Gas flow in a controller is throttled between a small fixed nozzle and a flat steel plunger above it. This part is the nozzle, and it must also shut tight when the plunger rests on it.

- Datum: floor of its recess, which is 7.0 across and 1.5 deep, over a 4 mm gas passage.
- It is held by rolling the recess's edge inward to 6.6 across, between heights 1.3 and 1.5.
- The plunger's face, 9.4 across, is at 3.2 when shut and lifts 0.2 at most.
- A spring of only 1.8 N shuts it, against gas from below at up to 8 bar more than above.
- Full flow: 2 standard litres a minute of nitrogen.
- Dry oxygen and nitrogen trifluoride also pass; the part must not shed particles.
- Quantity: 1,000 a year.

With 1.8 N to shut it, the hole must be small. Eight bar on a 4 mm bore would push with 10 N; on 0.8 mm it pushes with 0.4 N. The lift suits that size too: the ring-shaped opening at 0.2 is π x 0.8 x 0.2 = 0.5 mm², the same as the bore, so more lift would gain little.

PCTFE withstands these gases and is soft enough to seal on steel. The part is turned from rod.

The plunger meets a lip 1.4 across and 0.4 high. Its 1 mm² of face gets about 1.7 MPa from the spring; the full 6.2 top would get almost nothing. The lip is cut in the first chucking.

The foot is 7.06 across, a light press in the recess, and 1.3 high, so the rolled edge closes over it. Above that the body narrows to 6.2 and clears the edge.

The model, in CadQuery:

```python
"""Orifice."""

import cadquery as cq

EDGE = 0.3
SEAT_D = 7
SEAT_H = 3.2
SEAT_GRIP = 0.06
SEAT_FOOT = 1.3
LAND_D = 6.2
ORIFICE_D = 0.8
LIP_D = 1.4
LIP_H = 0.4


result = (
    cq.Workplane("XY")
    .circle((SEAT_D + SEAT_GRIP) / 2)
    .extrude(SEAT_FOOT)
    .edges("%CIRCLE")
    .chamfer(0.1)
    .faces(">Z")
    .workplane()
    .circle(LAND_D / 2)
    .extrude(SEAT_H - LIP_H - SEAT_FOOT)
    .faces(">Z")
    .edges()
    .chamfer(EDGE)
    .faces(">Z")
    .workplane()
    .circle(LIP_D / 2)
    .extrude(LIP_H)
    .faces(">Z")
    .workplane()
    .hole(ORIFICE_D)
)
```
